Batteries and sound sit in this back half of a toy robot's head, made 100,000 times a year for indoor play. From the ear axis (x sideways, y up, z back from the parting plane), three cells of 11.6 × 5.4 mm lie in a row along x at y −9, z 11.8 between sprung contacts 8 mm wide with their backs 20.5 mm apart; a 20 mm speaker seats at (0, 8.5, 11.5), a 4 mm button emerges at (−12.5, 1.5), and a door 24 × 25 mm closes on an M2 nut at (0, 3.6). The front half meets it at four 2 mm screws at (±13.8, 15) and (±15.5, −13.3), and both grip ear tabs 5 × 1.3 mm at y ±7.5 and an 8.4 mm neck hexagon under an 11.4 mm flange at y −19.8, against a 90 N pull.

One ABS moulding holds everything, so no separate battery box is needed. The cell bay is a trough 12 mm across, open to the back, so the outer mould half forms it with no slide. Its walls are 1.1 mm thick and the shell's 1.5 mm.

Grooves at each end hold the contacts by their edges. Cheeks 16.5 mm apart stop a 16.2 mm row of cells before it overbends a spring. Plus and minus are sunk 0.25 mm in the floor, where a parent sees them.

The speaker drops into a ring behind three slots 1.4 mm wide. The button's guide is flared inside, so that it finds the button as the head closes. The nut sits in a hexagonal pocket behind a 2.1 mm web, and a collar staked over it keeps it there while the door is off. The shell screws sit in 4.2 mm wells, with their seats only 2 mm from the parting.

The model, in build123d:

```python
"""Helmet rear."""

import math
from functools import cache
from itertools import accumulate
from build123d import *

DRAFT, SLIGHT, LEAST = 1.5, 0.7, 0.5  # on most walls, on deep ones, and on bosses behind faces that show
FAR = 30  # past the outside of any half shell
RELIEF, BEVEL = 0.3, 0.35  # height of plates and depth of recesses, and the width of their sloping edges
GAP = 0.1  # round a fitted plate
PLAY = 0.2  # running clearance between mouldings
EAR_Z = 92.5
NECK_Z = 68.8
SCREW_CLEAR = 2.3
SCREW_WELL = 4.2
SCREW_TUBE = 6.2
SHELL_SEAT = 2
SPIGOT = 0.8  # each front boss enters the rear tube
HELMET = ((4, -22.8), (10.8, -22), (16.3, -19.8), (20.1, -16.4), (22.2, -11.6), (23.7, -5), (24.1, 1), (23.3, 7), (21.4, 12.6), (16.9, 18.9), (11.1, 22.4), (2, 24.3))  # radius, height
HELMET_FLAT = 21.7
HELMET_WALL = 1.5
CREST = ((0, 26), (17, 26), (17, 21), (13.5, 20.4), (10.6, 20.4), (8, 20.1), (4, 19), (0, 18.9))
GROOVE_Y, GROOVE_R, GROOVE_W, GROOVE_FLANK = 22.7, 45, 4, 40  # floor, its radius front to back, its width
LAND_Y = 21.3
LAND_SLOPE = 8
LAND_W = 5.6
HELMET_SCREWS = ((13.8, 15), (-13.8, 15), (15.5, -13.3), (-15.5, -13.3))
WELL_LAND = 10  # blunts the knife edge at the mouth of each screw well
WEB, HELMET_BOSS = 1, 3.6  # a rib; the front bosses, which are cored down to the wall
EAR_TAB_Y = 7.5
EAR_TAB_W = 5
EAR_TAB_T = 1.3
CLIP_Y, CLIP_Z, CLIP_L, CLIP_SLOT = -7, 2.2, 2.4, 1.4  # a fork under the cell bay that grips the four leads
SPEAKER_D = 20
SPEAKER_AT, SPEAKER_SEAT, SPEAKER_RING, SPEAKER_OPEN, SPEAKER_RIM_L = (0, 8.5), 11.5, 22.2, 18, 2.5
VENTS, VENT_W = ((9.8, 15), (12.4, 13.5), (15, 9.5)), 1.4  # height, length
BUTTON_AT = (-12.5, 1.5)
BUTTON_D = 4
BUTTON_Z = 13
BUTTON_SLACK = 0.5  # between its shoulder and the shell
BAY_Y, BAY_Z, BAY_D, BAY_L, BAY_WALL = -9, 12, 12, 20.5, 1.1  # for three LR44 cells
BAY_STOPS = 16.5  # between the cheeks that stop the cells before a leaf is overbent
SIGN_X, SIGN_L, SIGN_W, SIGN_DEEP = 4.6, 3.6, 0.9, 0.25  # plus and minus in the floor of the bay
DOOR_EDGE, LEDGE_END = -17.6, -13.2  # its lower edge, and where the ledge under its sides ends
DOOR = ((0, 7.1), (2.8, 7.1, 3), (5.6, -2, 2), (12, -2, 3), (12, -13.6, 3), (6.8, DOOR_EDGE, 2), (0, DOOR_EDGE))
DOOR_T = 1.3
DOOR_SCREW_AT = (0, 3.6)
DOOR_LUG = 6.1
DOOR_LUG_Z = 21
LUG_RAMP = 22
LEDGE_Z = 14.2
TONGUE_W = 11
TONGUE_L = 1.8
TONGUE_T = 1.5
NUT_AF, NUT_H, NUT_WEB = 4, 1.6, 2.1  # ISO 4032 M2; the web over it has room for the whole thread of the loosened screw
NUT_LIP, NUT_LIP_BORE, NUT_LIP_T, NUT_COLLAR_BORE = 6.9, 2.8, 0.6, 4.9  # a collar that is staked over the nut
CONTACT_W = 8
CONTACT_FOOT = -10.2
CONTACT_GROOVE, CONTACT_MOUTH = 0.6, 5  # a groove holds each edge of the plate; the leaf works in the mouth between them
TAB_W = 2.4
TAB_SLOT = 0.8
NECK_H = 0.9
NECK_HEX = 8.4
NECK_HEX_L = 3
NECK_FLANGE = 11.4
NECK_FLANGE_T = 2
NECK_BORE = 5


def tan(degrees):
    return math.tan(math.radians(degrees))


def polar(length, degrees, start=(0, 0)):
    return start[0] + length * math.cos(math.radians(degrees)), start[1] + length * math.sin(math.radians(degrees))


def flipped(points):
    return tuple((-p[0], *p[1:]) for p in points)


def whole(half):
    """A symmetric outline from its right half."""
    return [p for p in (*half, *flipped([p for p in half[::-1] if p[0]])) if p[0] or len(p) > 2 or p[1] not in (half[1][1], half[-2][1])]


def outline(points, grow=0.0):
    """A face through points (x, y) or (x, y, corner radius), grown all round."""
    corners = [Vector(p[:2]) for p in points]
    runs = list(zip(corners[-1:] + corners, corners, corners[1:] + corners[:1]))
    sense = math.copysign(1, sum(a.cross(b).Z for a, b, _ in runs))
    moved, radii = [], []
    for (a, b, c), p in zip(runs, points):
        n, m = (way.normalized().rotate(Axis.Z, -90 * sense) for way in (b - a, c - b))
        moved.append(b + (n + m) * (grow / (1 + n.dot(m))))
        radii.append(p[2] + grow * math.copysign(1, n.cross(m).Z * sense) if len(p) > 2 else 0)
    face = Face(Wire.make_polygon(moved if sense > 0 else moved[::-1]))
    for corner, radius in zip(moved, radii):
        if radius > 0.05:
            face = face.fillet_2d(radius, [face.vertices().sort_by_distance(corner)[0]])
    return face


def prism(face, z0=0.0, z1=FAR):
    return Solid.extrude(Pos(Z=z0) * face, (0, 0, z1 - z0))


def flared(points, grow=0.0, z0=0.0, draft=SLIGHT):
    """An outline, grown all round at z0, that widens upward by its draft."""
    return Solid.make_loft([Pos(Z=z) * outline(points, grow + (z - z0) * tan(draft)).outer_wire() for z in (z0, FAR)], ruled=True)


def slot(a, b, width):
    """A slot's face, with its end centres at a and b."""
    way = Vector(b) - Vector(a)
    side, tip = way.normalized().rotate(Axis.Z, 90) * width / 2, way.normalized() * width / 2
    a, b = Vector(a), Vector(b)
    return Face(Wire([Edge.make_line(a - side, b - side), Edge.make_three_point_arc(b - side, b + tip, b + side), Edge.make_line(b + side, a + side), Edge.make_three_point_arc(a + side, a - tip, a - side)]))


def bar(a, b, width):
    """The corners of a bar from a to b."""
    side = (Vector(b) - Vector(a)).normalized().rotate(Axis.Z, 90) * width / 2
    return [Vector(a) - side, Vector(b) - side, Vector(b) + side, Vector(a) + side]


def disc(at, d):
    return Face(Wire.make_circle(d / 2, Plane((*at, 0))))


def turned(profile, at=Plane.XY):
    """A round solid about the z of a plane, from its profile (radius, height)."""
    ends = [(0, p[1]) for p in (profile[-1], profile[0]) if p[0]]
    return at.location * Solid.revolve(Face(Wire.make_polygon([(r, 0, h) for r, h in (*profile, *ends)])), 360, Axis.Z)


def recesses(level, *tools):
    """Tools for square-edged recesses: what stands above the surface of a body."""
    return [s for tool in tools for s in (tool - level).solids()]


def relief(ground, level, step, *outlines):
    """Plates that rise by step from the body ground to the body level, or with a negative step the tools for recesses.

    Their edges are bevelled, and run smoothly through any point at which the outline turns by less than 30 degrees.
    """
    tools = []
    for points in outlines:
        corners = [Vector(p) for p in points]
        sense = math.copysign(1, sum(a.cross(b).Z for a, b in zip(corners, corners[1:] + corners[:1])))
        path = [p for a, b in zip(corners, corners[1:] + corners[:1]) for p in (a, (a + b) / 2)]
        rings, sharp = ([], [], [], []), []
        for k, (a, b, c) in enumerate(zip(path[-1:] + path, path, path[1:] + path[:1])):
            n, m = (way.normalized().rotate(Axis.Z, -90 * sense) for way in (b - a, c - b))
            out = (n + m) * (math.copysign(BEVEL, step) / (1 + n.dot(m)))
            hits = ground.find_intersection_points(Axis((b.X, b.Y, FAR), (0, 0, -1)))
            spot, normal = hits[0] if hits else (b, Vector(0, 0, 1))
            rise = (abs(step) + out.dot(normal)) / max(normal.Z, 0.35)
            z, rise = spot.Z + step / 2 / max(normal.Z, 0.35), max(rise, 0.2)
            for ring, shift, height in zip(rings, (out, out, -out, -out), (-3, z - rise, z + rise, FAR)):
                ring.append(b + shift + Vector(0, 0, height))
            if n.get_angle(m) > 30:
                sharp.append(k)
        sharp = sharp or [0, len(path) // 2]
        runs = list(zip(sharp, sharp[1:] + [sharp[0] + len(path)]))
        steps = [0, *accumulate((b - a).length for a, b in zip(path * 2, (path * 2)[1:]))]
        wires = [Wire([Edge.make_spline((ring * 2)[i:j + 1], parameters=steps[i:j + 1]) for i, j in runs]) for ring in rings]
        tool = Solid.make_loft(wires, ruled=True)
        tools += (tool & level if step > 0 else tool - level).solids()
    return tools


class Post(BasePartObject):
    """A boss, pin or hole along z: d across at z0, and widening by its draft toward z1."""

    def __init__(self, d, z0, z1=FAR, draft=DRAFT, mode=Mode.ADD):
        super().__init__(turned(((d / 2, z0), (d / 2 + abs(z1 - z0) * tan(draft), z1))), mode=mode)


class Rib(BasePartObject):
    """A rib or block from a to b, with its tip at z0 and draft on all four sides."""

    def __init__(self, a, b, width, z0=0.0, z1=FAR, draft=DRAFT, mode=Mode.ADD):
        way, high = Vector(b) - Vector(a), z1 - z0
        more = high * tan(draft)
        frame = Plane(Vector(*a, z0), x_dir=way, z_dir=(0, 0, 1))
        rings = [Wire.make_polygon([(-g, -width / 2 - g, h), (way.length + g, -width / 2 - g, h), (way.length + g, width / 2 + g, h), (-g, width / 2 + g, h)]) for g, h in ((0, 0), (more, high))]
        faces = [Face(w) for w in rings] + [Face(Wire.make_polygon([p @ 0, p @ 1, q @ 1, q @ 0])) for p, q in zip(rings[0].edges(), rings[1].edges())]
        super().__init__(frame.location * Solid(Shell(faces)).fix(), mode=mode)


def shell(skin, hollow, *pins):
    """A half shell: its skin, less what the core forms, with what is added last, here the collar over the nut."""
    with BuildPart() as half:
        add(skin)
        add(hollow, mode=Mode.SUBTRACT)
        if pins:
            add(pins)
    return half.part


@cache
def helmet(grow=0.0, flats=True):
    """Half of the helmet's plain body, with a flat for each ear."""
    curve = Edge.make_spline(list(map(Vector, HELMET)))
    points = [Vector(p) + curve.tangent_at(Vector(p)).rotate(Axis.Z, -90) * grow for p in HELMET]
    ends = [points[-1], Vector(0, points[-1].Y), Vector(0, points[0].Y), points[0]]
    flat = HELMET_FLAT + min(grow, 0)
    with BuildPart() as body:
        revolve(Face(Wire([Edge.make_spline(points), *Wire.make_polygon(ends, close=False).edges()])), Axis((0, 0, 0), (0, -1, 0)), 180)
        if flats:
            Rib((-flat, 0), (flat, 0), 2 * FAR, draft=-SLIGHT, mode=Mode.INTERSECT)
    return body.part


@cache
def helmet_dome():
    """What both shells share outside: the body, the crest and the groove along the crown."""
    with BuildPart() as dome:
        add(helmet())
        add(relief(helmet(), helmet(RELIEF), RELIEF, whole(CREST)))
        flank = 4 * tan(GROOVE_FLANK)
        groove = outline(whole(((GROOVE_W / 2 + flank, GROOVE_Y + 4), (GROOVE_W / 2, GROOVE_Y, 1.5))))
        axis = Axis((0, GROOVE_Y - GROOVE_R, 0), (1, 0, 0))
        revolve(groove.rotate(axis, -5), axis, 35, mode=Mode.SUBTRACT)
    return dome.part


def neck_hex(grow=0.0):
    """The hexagon by which the helmet holds the neck post, with two corners on the parting."""
    corner = (NECK_HEX + 2 * grow) / math.sqrt(3)
    return outline([polar(corner, 60 * k) for k in range(6)])


@cache
def helmet_room():
    """What both shells share inside: the room, the land under the crown, the floor round the neck, the seats of neck and ears."""
    neck = Plane((0, NECK_Z - EAR_Z, 0), x_dir=(1, 0, 0), z_dir=(0, 1, 0))
    with BuildPart() as room:
        add(helmet(-HELMET_WALL))
        keel = outline(whole(((LAND_W / 2 + 4 * tan(GROOVE_FLANK), 4), (LAND_W / 2, 0))))
        extrude(Pos(0, LAND_Y) * Rot(X=LAND_SLOPE) * keel.moved(Location((0, 0, -1))), FAR, dir=Vector(0, -tan(LAND_SLOPE), 1), mode=Mode.SUBTRACT)
        split(bisect_by=Plane((0, neck.origin.Y + NECK_H + NECK_HEX_L - GAP / 2, 0), z_dir=(0, 1, -tan(DRAFT))))
        add(neck.location * prism(neck_hex(GAP), 0, NECK_H + NECK_HEX_L + 0.5))
        add(turned(neck_flange(NECK_H + NECK_HEX_L, 1, GAP), neck))
        for y in (EAR_TAB_Y, -EAR_TAB_Y):  # notches for the tabs of the ear caps
            Rib((-FAR, y), (FAR, y), EAR_TAB_T + 2 * GAP, 0, EAR_TAB_W / 2 + GAP, draft=0)
    return room.part


def boss_webs(places, reach=7):
    """Lines from the wall of each boss straight out to the wall of the shell."""
    return [[polar(r, math.degrees(math.atan2(at[1], at[0])), at) for r in (HELMET_BOSS / 2 - 0.3, reach)] for at in places]


def bay(grow=0.0):
    """The trough for the cells, open to the back."""
    r, lean = BAY_D / 2 + grow, tan(SLIGHT)
    with BuildPart() as trough:
        with BuildSketch(Plane.YZ):
            with BuildLine():
                ThreePointArc((BAY_Y - r, BAY_Z), (BAY_Y, BAY_Z - r), (BAY_Y + r, BAY_Z))
                Polyline((BAY_Y + r, BAY_Z), (BAY_Y + r + lean * (FAR - BAY_Z), FAR), (BAY_Y - r - lean * (FAR - BAY_Z), FAR), (BAY_Y - r, BAY_Z))
            make_face()
        extrude(amount=FAR, both=True)
        end = BAY_STOPS / 2 + grow - lean * BAY_Z
        Rib((-end, BAY_Y), (end, BAY_Y), FAR, draft=SLIGHT, mode=Mode.INTERSECT)
    return trough.part


FOOT_Z = BAY_Z + CONTACT_FOOT  # the floor that a contact stands on
FOOT_X = BAY_L / 2 + CONTACT_FOOT * tan(SLIGHT)  # and the wall behind it, at that floor


def signs():
    """Plus and minus, sunk in the floor of the bay at the ends where they belong."""
    strokes = [((x - SIGN_L / 2, BAY_Y), (x + SIGN_L / 2, BAY_Y)) for x in (SIGN_X, -SIGN_X)] + [((SIGN_X, BAY_Y - SIGN_L / 2), (SIGN_X, BAY_Y + SIGN_L / 2))]
    return [bay(SIGN_DEEP) & prism(outline([(p.X, p.Y) for p in bar(a, b, SIGN_W)]), 0, BAY_Z) for a, b in strokes]


@cache
def helmet_rear_skin():
    with BuildPart() as skin:
        add(helmet_dome())
        add(recesses(helmet(-DOOR_T - GAP / 2), flared(whole(DOOR), GAP, BAY_Z)), mode=Mode.SUBTRACT)
        add(bay(), mode=Mode.SUBTRACT)
        for stroke in signs():
            add(stroke, mode=Mode.SUBTRACT)
        for way in (1, -1):  # at each end, grooves for the plate of a contact and a mouth for its leaf
            Rib((way * (FOOT_X - CONTACT_GROOVE), BAY_Y), (way * FOOT_X, BAY_Y), CONTACT_W + GAP, FOOT_Z, draft=SLIGHT, mode=Mode.SUBTRACT)
            Rib((way * (BAY_STOPS / 2 - 0.5), BAY_Y), (way * (FOOT_X - CONTACT_GROOVE / 2), BAY_Y), CONTACT_MOUTH, FOOT_Z, draft=SLIGHT, mode=Mode.SUBTRACT)
        Rib((0, DOOR_EDGE + 1), (0, BAY_Y - 4), TONGUE_W + 2 * PLAY, LEDGE_Z - TONGUE_T - 0.4, draft=SLIGHT, mode=Mode.SUBTRACT)  # a notch in which the door's tongue swings
        with Locations(DOOR_SCREW_AT):
            Post(DOOR_LUG + 3 * PLAY, DOOR_LUG_Z, draft=0, mode=Mode.SUBTRACT)
        mouth = Pos(Z=DOOR_LUG_Z) * disc(DOOR_SCREW_AT, DOOR_LUG + 2 * PLAY)
        add(Solid.extrude(mouth, (0, -3 * tan(LUG_RAMP), 3)), mode=Mode.SUBTRACT)
        with Locations(*HELMET_SCREWS):
            Post(SCREW_WELL, SHELL_SEAT, draft=SLIGHT, mode=Mode.SUBTRACT)
        with Locations(*(web[0] for web in boss_webs(HELMET_SCREWS))):
            Post(SCREW_WELL - PLAY, WELL_LAND, draft=SLIGHT, mode=Mode.SUBTRACT)
    return skin.part


@cache
def helmet_rear_hollow():
    nut_z = DOOR_LUG_Z - NUT_WEB
    lower_edge = Plane.ZY.location * prism(outline(((0, LEDGE_END + PLAY), (FAR + 1, LEDGE_END - PLAY), (FAR + 1, -FAR), (0, -FAR))), -FAR, FAR)
    with BuildPart() as hollow:
        add(helmet_room())
        add(recesses(helmet(-DOOR_T - BAY_WALL), flared(whole(DOOR), 1.2, BAY_Z - 1) - lower_edge), mode=Mode.SUBTRACT)  # ledge for the door
        Rib((0, DOOR_EDGE), (0, -FAR), TONGUE_W + 2.4, LEDGE_Z, mode=Mode.SUBTRACT)  # and a square one for its tongue
        add(flared(whole(DOOR), PLAY, BAY_Z + 1, -SLIGHT) & Pos(Y=-GAP) * lower_edge)  # its lower edge swings, and has no ledge in its way
        Rib((0, DOOR_EDGE), (0, DOOR_EDGE - TONGUE_L - GAP), TONGUE_W + 2 * PLAY, LEDGE_Z, BAY_Z - 3, draft=-SLIGHT)
        add(bay(BAY_WALL), mode=Mode.SUBTRACT)
        for way in (1, -1):  # round the contacts, and the fork for the leads
            Rib((way * (BAY_STOPS / 2 - 0.5 - BAY_WALL), BAY_Y), (way * (FOOT_X + BAY_WALL), BAY_Y), CONTACT_W + 2 * BAY_WALL, FOOT_Z - BAY_WALL, draft=SLIGHT, mode=Mode.SUBTRACT)
            x = way * (CLIP_SLOT + WEB) / 2
            Rib((x, CLIP_Y - CLIP_L / 2), (x, CLIP_Y + CLIP_L / 2), WEB, CLIP_Z, BAY_Z, draft=LEAST, mode=Mode.SUBTRACT)
        rim_z = SPEAKER_SEAT - SPEAKER_RIM_L
        ring = ((SPEAKER_RING / 2, rim_z), (SPEAKER_RING / 2 + 0.25, FAR), (SPEAKER_OPEN / 2 - 0.25, FAR), (SPEAKER_OPEN / 2, SPEAKER_SEAT), (SPEAKER_D / 2 + GAP, SPEAKER_SEAT), (SPEAKER_D / 2 + PLAY, rim_z))
        revolve(Pos(*SPEAKER_AT) * (Plane.XZ * outline(ring)), Axis((*SPEAKER_AT, 0), (0, 0, 1)), mode=Mode.SUBTRACT)
        for y, length in VENTS:
            add(prism(slot((VENT_W / 2 - length / 2, y), (length / 2 - VENT_W / 2, y), VENT_W), SPEAKER_SEAT + 3))
        with Locations(DOOR_SCREW_AT):
            Post(DOOR_LUG + 2.4, nut_z - NUT_H, mode=Mode.SUBTRACT)
            Post(SCREW_CLEAR, nut_z, draft=0)
        with BuildSketch(Plane.XY.offset(nut_z)):
            with Locations(DOOR_SCREW_AT):
                RegularPolygon(NUT_AF / 2 + GAP, 6, major_radius=False)
        extrude(amount=-NUT_H)
        guide_z, bore = BUTTON_Z + BUTTON_SLACK, BUTTON_D / 2 + 0.25
        Rib(BUTTON_AT, Vector(BUTTON_AT) + (Vector(SPEAKER_AT) - Vector(BUTTON_AT)).normalized() * 4, 2.4, guide_z + 1, draft=SLIGHT, mode=Mode.SUBTRACT)
        with Locations(BUTTON_AT):
            Post(BUTTON_D + 2.2, guide_z, draft=SLIGHT, mode=Mode.SUBTRACT)
        add(Pos(*BUTTON_AT) * turned(((bore + 0.35, guide_z), (bore, guide_z + 0.6), (bore - 0.2, FAR))))  # flared, to find the button
        for way in (1, -1):  # slots for the tabs of the contacts
            Rib((way * FOOT_X, BAY_Y), (way * (FOOT_X - TAB_SLOT), BAY_Y), TAB_W + 2 * PLAY, 0, FOOT_Z + 0.5, draft=0)
        for a, b in boss_webs(HELMET_SCREWS):
            Rib(a, b, WEB, SPIGOT, draft=SLIGHT, mode=Mode.SUBTRACT)
        with Locations(*HELMET_SCREWS):
            Post(SCREW_TUBE, 0, draft=SLIGHT, mode=Mode.SUBTRACT)
            Post(HELMET_BOSS + PLAY, 0, SPIGOT, draft=-DRAFT)
            Post(SCREW_CLEAR, 0, SHELL_SEAT + 1, draft=0)
    return hollow.part


def nut_lip(staked):
    """Holds the door's nut in its pocket: staked flat, or as moulded, a collar of the same volume."""
    bore, z = NUT_LIP_BORE if staked else NUT_COLLAR_BORE, DOOR_LUG_Z - NUT_WEB - NUT_H
    high = NUT_LIP_T * (NUT_LIP ** 2 - NUT_LIP_BORE ** 2) / (NUT_LIP ** 2 - bore ** 2)
    return prism(disc(DOOR_SCREW_AT, NUT_LIP) - disc(DOOR_SCREW_AT, bore), z - high, z)


def neck_flange(z, way, grow=0.0, thick=NECK_FLANGE_T):
    """The profile of a flange of the neck post that starts at z; its faces slope, for draft."""
    r = NECK_FLANGE / 2 + grow
    return (NECK_BORE / 2, z - way * (0.1 + grow)), (r, z - way * grow), (r, z + way * (thick + grow)), (NECK_BORE / 2, z + way * (thick + 0.1 + grow))


staked = True

result = shell(helmet_rear_skin(), helmet_rear_hollow(), nut_lip(staked))
```
